The front stop of a caulk gun's barrel. Measure rearward from its outer face, and up or down from the barrel's axis.

- It takes the cartridge's whole thrust, 380 N forward.
- Cartridge: 47 to 50 mm across, nozzle base up to 18 mm. With its rear end already seated, the front swings down into place from above, without tools.
- Cradle: a half round of 52.4 mm outside diameter, starting 3 mm behind the outer face, its edges 2 mm below the axis. The two are fixed together.
- A swinging wire pin is riveted underneath, 7.5 mm behind the face. The rivet has a 3 mm tail, which is set against the cap's inside within a 5.5 mm hole in the cradle, and a 4.2 mm shoulder; a 9 mm washer has to sit square, 27.2 mm below the axis.
- With no cartridge in, a 39 mm push disc must stop here.
- Tooling limit: a single draw.
- Yearly need: 500,000, for outdoor use.

I draw a cup 54.4 mm across and 12 mm deep from 1 mm DC01, then trim it open at the top. The rim wraps the cradle with 9 mm of overlap for spot welds, and the finish is powder coat.

**Letting the cartridge in.** Above the axis the rim falls away from 12 mm deep to about 4 mm, so the cartridge's front swings past it. The nozzle slot is 20 mm wide at the axis and widens to about 28 mm at the top, which guides the nozzle down.

**Holding it.** What is left beside the slot is two horns, 22.5 mm high. They bear on the cartridge's face above the axis; with support only below it, the thrust would tip the cartridge. The push disc cannot pass the slot either.

**Pin mounting.** A round wall would rock the washer, so the draw leaves a flat about 8.5 mm wide underneath, with a 3.2 mm hole for the rivet's tail.

The model, in CadQuery:

```python
"""Front cap."""

from math import cos, radians, sin, tan
import cadquery as cq

BORE, BARREL_L, SHELL_T, CUP_T = 50.8, 229, 0.8, 1  # the cartridge swings in past the horns
CAP_DEPTH = 12
CUP_CORNER = 3
HORN = [(CAP_DEPTH, 5.5, 2), (5.5, 9, 5), (4.2, 17, 10), (4, 22.5, 1.5), (-1, 22.5)]
NOZZLE_SLOT, SLOT_MOUTH = 20, 31
WIRE_D = 1.8
EYE_X = 7.5 - BARREL_L
FLAT_ANGLE, FLAT_R = 10, 3  # a flat under the front cap seats the washer and the rivet
WASHER_GAP = 0.75
PIN_RIVET = dict(head=9.5, high=1.2, body=4.2, long=WIRE_D + WASHER_GAP, tail=3, grip=CUP_T, upset=0.7)
RIVET_PLAY = 0.2
CUP_R = BORE / 2 + SHELL_T + CUP_T


def cap_form(inset=0):
    """The solid within the front cap and its flat, or with inset the punch that fills it."""
    radius = CUP_R - inset
    bend = FLAT_R - inset
    angle = radians(FLAT_ANGLE)
    half = (radius - bend) * tan(angle)  # half the flat, between its rounded corners
    rim_x, rim_y = -radius * cos(2 * angle), radius * sin(2 * angle)
    bend_x, bend_y = bend - radius - bend * cos(2 * angle), half + bend * sin(2 * angle)
    return (
        cq.Workplane("YZ")
        .workplane(offset=inset)
        .moveTo(rim_x, -rim_y)
        .threePointArc((radius, 0), (rim_x, rim_y))
        .lineTo(bend_x, bend_y)
        .tangentArcPoint((-radius, half), relative=False)
        .lineTo(-radius, -half)
        .tangentArcPoint((bend_x, -bend_y), relative=False)
        .close()
        .extrude(2 * CAP_DEPTH)
        .edges("<X")
        .fillet(CUP_CORNER - inset)
    )


# side view of the cap, with the horns
side = (
    cq.Workplane("XY")
    .workplane(offset=-BORE)
    .polyline([(-1, -BORE), (CAP_DEPTH, -BORE), *(c[:2] for c in HORN)])
    .close()
    .extrude(2 * BORE)
)
for x, y, radius in (c for c in HORN if len(c) == 3):
    side = side.edges("|Z").edges(cq.selectors.NearestToPointSelector((x, y, 0))).fillet(radius)

# nozzle slot, round at the bottom and flared towards its mouth
slot = (
    cq.Workplane("YZ")
    .moveTo(0, -NOZZLE_SLOT / 2)
    .lineTo(NOZZLE_SLOT / 2, -NOZZLE_SLOT / 2)
    .lineTo(CUP_R, -SLOT_MOUTH / 2)
    .lineTo(CUP_R, SLOT_MOUTH / 2)
    .lineTo(NOZZLE_SLOT / 2, NOZZLE_SLOT / 2)
    .lineTo(0, NOZZLE_SLOT / 2)
    .threePointArc((-NOZZLE_SLOT / 2, 0), (0, -NOZZLE_SLOT / 2))
    .close()
    .extrude(CAP_DEPTH)
    .edges("|X")
    .edges(">>Y[1]")
    .fillet(NOZZLE_SLOT)
)

rivet_hole = (
    cq.Workplane("XZ", origin=(BARREL_L + EYE_X, 0, 0))
    .circle((PIN_RIVET["tail"] + RIVET_PLAY) / 2)
    .extrude(BORE)
)

cap = cap_form().cut(cap_form(CUP_T)).intersect(side).cut(slot).cut(rivet_hole)

result = cap
```
